For a 20-axis desktop robot we need the link between hip and knee. Datum: the hip pitch axis, leg straight down.

- The knee axis is parallel, 84 mm below.
- At each axis the link spans a servo: horn on one side, idler disc on the other, 31 mm over their faces. Each has a 7.8 mm pilot and M2 threads on a 13.5 mm circle at 45°. The discs have two threads, above the hip axis and below the knee axis.
- Hip pitch runs from -30 to 100°, the knee from 0 to 130° backward.
- Behind the link, hip parts sweep up to 46 mm from their axis and knee parts up to 33. Cables run there too. In front, hip parts stay within 34 mm, and knee parts above the knee within 14.
- Both servos can stall at 0.7 N m.
- The left and right legs should share one design; 200 a year.

Only the front between the two joints is free, so that is where the side plates are joined. The thigh is a channel of 1.5 mm 5052-H32, 31 mm inside, with a web just 18 mm high. The web starts 46.5 mm below the hip, beyond the hip parts, and ends 19.5 mm above the knee. The back stays open for the sweep and the cables.

Each side plate is 20 mm wide with round ends about both axes. It has a pilot hole and two countersunk holes at each end, and both plates are alike, so the horn can be on either side and one part serves both legs.

The plate on the horn takes all the torque. Across its 8 mm pilot hole the section modulus is 94 mm³, so 0.7 N m makes 7.5 MPa.

The model, in OpenSCAD:

```openscad
// Thigh. A channel with a short front web. Origin: the hip pitch axis.

$fn = 96;

eps = 0.01;
T = 1.5;  // brackets; the inside radius of every bend is one thickness
M2_CLEAR = 2.4;
M2_SINK = 4.5;
HORN_FACE = 15.5;
HORN_PCD = 13.5;
PILOT_D = 8;
HORN_HOLE = HORN_PCD / 2 * sin(45);
FORK = HORN_FACE + T;  // half the outside of a fork
LIMB = 10;  // half the depth of thigh and shin
THIGH = 84;
THIGH_WEB = [46.5, 64.5];

top = -THIGH_WEB[0];
low = -THIGH_WEB[1];
front = -LIMB - 2 * T;

// A trough with bottom corners of radius r, open at y = end.
module trough(r, end) {
    x = FORK - 2 * T;
    y = front + 2 * T;
    hull() {
        for (s = [-1, 1])
            translate([s * x, y]) circle(r);
        translate([-x - r, y]) square([2 * (x + r), end - y]);
    }
}

// The front web, its two bends and the strips of wall behind them.
module web() {
    translate([0, 0, low])
        linear_extrude(top - low)
            difference() {
                trough(2 * T, 0);
                trough(T, eps);
            }
}

// A hole through a wall of thickness T, countersunk for M2 at its upper face.
module m2_hole() {
    sink = (M2_SINK - M2_CLEAR) / 2;
    translate([0, 0, -eps])
        cylinder(d = M2_CLEAR, h = T + 2 * eps);
    translate([0, 0, T - sink])
        cylinder(r1 = M2_CLEAR / 2, r2 = M2_SINK / 2 + eps, h = sink + eps);
}

// Pilot hole and the two countersunk holes for a horn or idler disc that lie toward +y or -y.
module horn_seat(toward) {
    translate([0, 0, -eps])
        cylinder(d = PILOT_D, h = T + 2 * eps);
    for (s = [-1, 1])
        translate([s * HORN_HOLE, toward * HORN_HOLE, 0])
            m2_hole();
}

// One side of the fork, flat, with its outside face up.
module side() {
    difference() {
        linear_extrude(T)
            hull() {
                circle(LIMB);
                translate([0, -THIGH]) circle(LIMB);
            }
        horn_seat(1);
        translate([0, -THIGH, 0]) horn_seat(-1);
    }
}

union() {
    web();
    for (a = [0, 180])
        rotate([0, 0, a])
            translate([HORN_FACE, 0, 0])
                rotate([90, 0, 90])
                    side();
}
```
